Inside a robot's head, this shelf rests on four posts with M3 threads at (±56, 8) and (±22, 56) mm, x being across and y rearward from the neck's axis, and has room within x ±65 and y −42 to 85. On top it carries a brow unit, held by M3 screws at (±25, −19), and a circuit board whose standoffs have 4 mm M3 studs at (±32, 4) and (±32, 52); under it hangs a small module on M3 screws at (±23, −27), and a row of servo leads rises at y = −7, out to x ±30. A 50 N push on the forehead can arrive wholly through the brow unit, 35 mm above the shelf; ten a year.

Everything here is screwed to one plane, so a flat laser-cut plate is enough. I choose 3 mm aluminium 6061-T6, which gives M3 threads six turns. Eight holes are tapped, and only the four over the posts are clear at 3.4 mm.

The leads need an opening 72 by 12 mm, with rounded corners for a rubber edging. That opening decides the strength, because it leaves a neck only 11 mm wide on each side between the brow unit and the posts. The push bends them with 50 × 35 = 1750 N mm. Two necks give 2 × 11 × 3² / 6 = 33 mm³, so the stress is 53 MPa, well below the alloy's yield.

A second opening, 48 by 36 mm under the circuit board, saves 14 g high in the head. The outline widens to 122 mm only where the outer posts stand, and tapers behind them to follow the skull.

The model, in FreeCAD:

```python
"""Upper deck."""

import math

import FreeCAD as App
import Part
from FreeCAD import Vector

UPPER_WAY = ((-36, 36), (-13, -1), 4)
DECK_T = 3
SPACERS = [(56, 8), (22, 56)]
SERVO_BOARD_AT = (0, 28)
SERVO_BOARD_HOLES = [(32 * i, 24 * j) for i in (1, -1) for j in (1, -1)]
BRIDGE_Y = -27
BRIDGE_EARS = 23
BROW_SCREWS = [(25, -19), (-25, -19)]
CLEAR = {2.5: 2.9, 3: 3.4, 4: 4.5, 5: 5.5}


def prism(corners, span):
    """Extrudes an outline along z over span; a corner's third number is its radius."""
    points = [Vector(c[0], c[1], span[0]) for c in corners]
    arcs = []
    for i, p in enumerate(points):
        radius = corners[i][2]
        back = (points[i - 1] - p).normalize()
        ahead = (points[(i + 1) % len(points)] - p).normalize()
        half_angle = back.getAngle(ahead) / 2
        reach = radius / math.tan(half_angle)
        middle = p + (back + ahead).normalize() * (radius / math.sin(half_angle) - radius)
        arcs.append((p + back * reach, middle, p + ahead * reach))
    edges = []
    for i, arc in enumerate(arcs):
        edges.append(Part.LineSegment(arcs[i - 1][2], arc[0]).toShape())
        edges.append(Part.Arc(*arc).toShape())
    return Part.Face(Part.Wire(edges)).extrude(Vector(0, 0, span[1] - span[0]))


def bore(places, d, span):
    return [Part.makeCylinder(d / 2, span[1] - span[0], Vector(x, y, span[0])) for x, y in places]


def rectangle(x, y):
    return [(x[0], y[0]), (x[1], y[0]), (x[1], y[1]), (x[0], y[1])]


def rounded(x, y, radius):
    return [(*corner, radius) for corner in rectangle(x, y)]


def flipped(points):
    return [(-p[0], *p[1:]) for p in points]


def both(points):
    """Each point and its mirror image."""
    return [q for p in points for q in (p, *flipped([p]))]


def whole(half):
    """An outline from its right half."""
    return [*half, *flipped(half)[::-1]]


def about(centre, points):
    return [(centre[0] + u, centre[1] + v) for u, v in points]


BRIDGE_HOLES = both([(BRIDGE_EARS, BRIDGE_Y)])
UPPER_DECK_TAPPED = [*BROW_SCREWS, *about(SERVO_BOARD_AT, SERVO_BOARD_HOLES), *BRIDGE_HOLES]

deck = prism(whole([(47, -38, 3), (47, -8, 4), (61, 2, 4), (61, 14, 4), (38, 62, 6)]), (0, DECK_T))
deck = deck.cut(prism(rounded(*UPPER_WAY), (0, DECK_T)))
deck = deck.cut(prism(rounded((-24, 24), (10, 46), 6), (0, DECK_T)))
deck = deck.cut(bore(both(SPACERS), CLEAR[3], (0, DECK_T)))
deck = deck.cut(bore(UPPER_DECK_TAPPED, 3, (0, DECK_T)))

result = deck
Part.show(result)
```
